Covers one side of an upright hydraulic cylinder, between the barrel and the valve block beside it, where a thin oil pipe runs. One is needed on each side, 500 a year.

Datum: cylinder axis, x toward the valve block, z from the pivots. All these side faces lie 36 mm from the axis.
- Valve block: x = 62 to 126, z = 33 to 263; M6 threads at (116, 62), (116, 180), (116, 231)
- Cylinder head: up to x = 81, z = 263 to 283; M6 at (25, 275)
- Lug at the foot: M6 at (28, 40)
- The oil pipe: 8 mm, at x = 56
- Pivot holders swing below and reach up to z = 29
- A hood lies on the outside and shares the screws at (116, 180), (116, 231) and (25, 275)
- Stones, branches, trench walls

Every seat is in one plane, so the guard can be a flat plate: 3 mm S355, laser-cut and painted, with no bends. The same piece fits either side.

It runs from x = 18 to 126 and from z = 33 to 283. That covers the pipe and the gap beside it, and ends flush with the valve block in front and the cylinder head on top. The lower edge passes the swinging holders by 4 mm.

Five 6.6 mm holes take M6 screws. Three of them also hold the hood, so the hood comes off without the guard losing its two lower screws. The hole nearest an edge is 7 mm from it, enough for a 10 mm screw head to sit wholly on the plate. The lower corners are rounded to 4 mm, the upper ones to 2 mm.

The model, in CadQuery:

```python
"""Guard, drawn lying flat: x is the brief's x, y is the brief's z, and the thickness runs up from z = 0."""

import cadquery as cq

CLEAR = {5: 5.5, 6: 6.6, 8: 9, 10: 11, 12: 13.5}
HEAD_Z = 263
HEAD_T = 20
VALVE_FRONT = 126
GUARD_T = 3
GUARD_REAR = 18
GUARD_LOW = 33
HOOD_SCREWS, GUARD_SCREWS = [(116, 231), (116, 180), (25, 275)], [(116, 62)]
GUARD_LUG_AT = (28, 40)

top = HEAD_Z + HEAD_T
guard = (
    cq.Workplane("XY")
    .box(VALVE_FRONT - GUARD_REAR, top - GUARD_LOW, GUARD_T, centered=False)
    .translate((GUARD_REAR, GUARD_LOW, 0))
)
guard = guard.edges("|Z").edges("<Y").fillet(4)
guard = guard.edges("|Z").edges(">Y").fillet(2)
guard = (
    guard.faces(">Z")
    .workplane(origin=(0, 0, 0))
    .pushPoints([*HOOD_SCREWS, *GUARD_SCREWS, GUARD_LUG_AT])
    .hole(CLEAR[6])
)

result = guard
```
